Background: a telescopic link joins the two steered wheels of a field machine whose track can be changed. This is its outer half.

Requirements, measured from the nut face at this half's own end:
- A plug with an M16 thread for the ball joint will be fitted to this end and welded in.
- A 30 mm round bar slides in from the other end. At the widest track its tip lies 730 mm from the datum.
- One M10 bolt locks the two halves, always 756 mm from the datum.
- At the narrowest track the opposite nut face stands at 812 mm.
- The link carries 20 kN in compression. Its ball centres are then up to 1,596 mm apart.
- It works in mud and spray.
- 25 are needed a year.

Compression over a long span decides the section. A 38 x 3.5 mm tube in S355 has a 31 mm bore, so the bar slides with 1 mm of play. At the widest track nearly half the span is bare bar, with a second moment of area of 39,800 mm⁴ against the tube's 57,000. Taken as bar over the full 1,596 mm, the link buckles at π² x 205,000 x 39,800 / 1,596² = 32 kN, against 20 kN; the tube only adds to that.

It is sawn to 808 mm. That stops 4 mm short of the opposite nut at the narrowest track, and still laps the bar by 78 mm at the widest.

One 10.2 mm hole is drilled through both walls at 756 mm. The bolt bears on them with 20,000 / (2 x 3.5 x 10) = 286 MPa, below the steel's 355 MPa yield; a 2.5 mm wall would see 400 MPa. The tube is powder coated once its plug is welded in.

CAD program (OpenSCAD, mm):

```openscad
// Tie tube.

$fn = 96;

WHEELBASE = 2110;
KINGPIN_X = 490;
STEER_ARM = 180;
STEER_IN = round(STEER_ARM * KINGPIN_X / WHEELBASE);  // Ackermann: the arms point at the middle of the rear axle
TIE_TUBE = [38, 3.5];  // diameter, wall
TIE_BOLT_AT = 56;
TIE_BOLT_HOLE = 10.2;
ROD_END_OUT = 42;

eps = 1;

module round_tube(diameter, wall, length) {
    difference() {
        cylinder(d = diameter, h = length);
        translate([0, 0, -eps])
            cylinder(d = diameter - 2 * wall, h = length + 2 * eps);
    }
}

TIE_ROD_L = 2 * (KINGPIN_X - STEER_IN - ROD_END_OUT);  // between the jam nuts, at the narrowest track

difference() {
    round_tube(TIE_TUBE[0], TIE_TUBE[1], TIE_ROD_L - 4);
    translate([0, 0, TIE_ROD_L - TIE_BOLT_AT])
        rotate([0, 90, 0])
            cylinder(d = TIE_BOLT_HOLE, h = TIE_TUBE[0] + 2 * eps, center = true);
}
```
